The moving jaw of a grab turns 70° on a fixed 65 mm pin, between bosses 221 mm apart with a 1.5 mm shim at each. Its hub holds two bushes, 80 mm outside and 70 mm long, each with a 6 mm wide seal of the same diameter outside it. Two lever plates, from 53 to 83 mm each side of the middle, are welded to the hub; their lower edge is 66 mm from the axis. The hub carries 300 kN in motion and 710 kN at rest, in mud, and is greased from between the plates. One per grab makes 120 a year.

Length comes first: 221 mm less two shims and 1 mm of float leaves 217 mm. Each end is bored 80 mm wide and 77 mm deep for a bush and a 7 mm seal room. The bushes then lie from 31.5 to 101.5 mm, right under the lever plates, so the hub has little bending to carry.

The hub is turned from thick S355 tube, which welds to the lever. At 105 mm outside it has 12.5 mm of wall over the bushes and leaves about 13 mm of lever plate below it. The seats are finish-bored in line after welding, since the seams pull them out of round. They end at a square shoulder, where a hone has no run-out, and a fine boring cut is enough for a pressed bush.

The middle is left at 72 mm. This gives the bushes a shoulder, makes a grease room 63 mm long, and leaves 16.5 mm of wall for two M10 × 1 nipples, 20 mm each side of the middle.

CAD program (OpenSCAD, mm):

```openscad
// Pivot sleeve.

$fn = 180;

MOUNT_SPREAD = 221;
EDGE = 1;  // chamfer at the mouths of the seats and on the outer rims
// DIN 71412 M10 x 1
NIPPLE_D = 10;
NIPPLE_PITCH = 1;
NIPPLE_TAP = 10;
SLEEVE_D = 105;
SLEEVE_CORE = 72;
SLEEVE_NIPPLES = 20;
SLEEVE_NIPPLE_WAY = 130;
MAIN_BUSH_D = 80;
MAIN_BUSH_L = 70;
DUST_SEAL_ROOM = 7;
SHIM_T = 1.5;
END_FLOAT = 1;

SLEEVE_L = MOUNT_SPREAD - 2 * SHIM_T - END_FLOAT;
SLEEVE_SEAT = DUST_SEAL_ROOM + MAIN_BUSH_L;
eps = 0.01;

function outer_wall(diameter, low, high, lead_in = EDGE) =
    let (radius = diameter / 2)
    [
        [radius - lead_in, low],
        [radius, low + lead_in],
        [radius, high - lead_in],
        [radius - lead_in, high]
    ];

// A tapped hole for a grease fitting, through the wall of a ring.
module nipple_hole(diameter, angle, z, wall) {
    rotate([0, 0, angle])
        translate([diameter / 2, 0, z])
            rotate([0, 90, 0]) {
                translate([0, 0, -NIPPLE_TAP])
                    cylinder(d = NIPPLE_D, h = NIPPLE_TAP + eps);
                translate([0, 0, -wall - 3])
                    cylinder(d = NIPPLE_D - NIPPLE_PITCH, h = wall + 3 + eps);
            }
}

// A seat for a bush and its seal at each end, with a room for grease between.
function sleeve_bore() =
    let (
        seat = MAIN_BUSH_D / 2,
        core = SLEEVE_CORE / 2,
        end = SLEEVE_L / 2,
        half = [
            [seat + EDGE, end],
            [seat, end - EDGE],
            [seat, end - SLEEVE_SEAT],
            [core, end - SLEEVE_SEAT]
        ]
    )
    concat(half, [for (i = [len(half) - 1 : -1 : 0]) [half[i][0], -half[i][1]]]);

diameter = SLEEVE_D;
grease_way = SLEEVE_NIPPLE_WAY;
grease_at = [-SLEEVE_NIPPLES, SLEEVE_NIPPLES];

difference() {
    rotate_extrude()
        polygon(concat(outer_wall(diameter, -SLEEVE_L / 2, SLEEVE_L / 2), sleeve_bore()));
    for (z = grease_at)
        nipple_hole(diameter, grease_way, z, (diameter - SLEEVE_CORE) / 2);
}
```
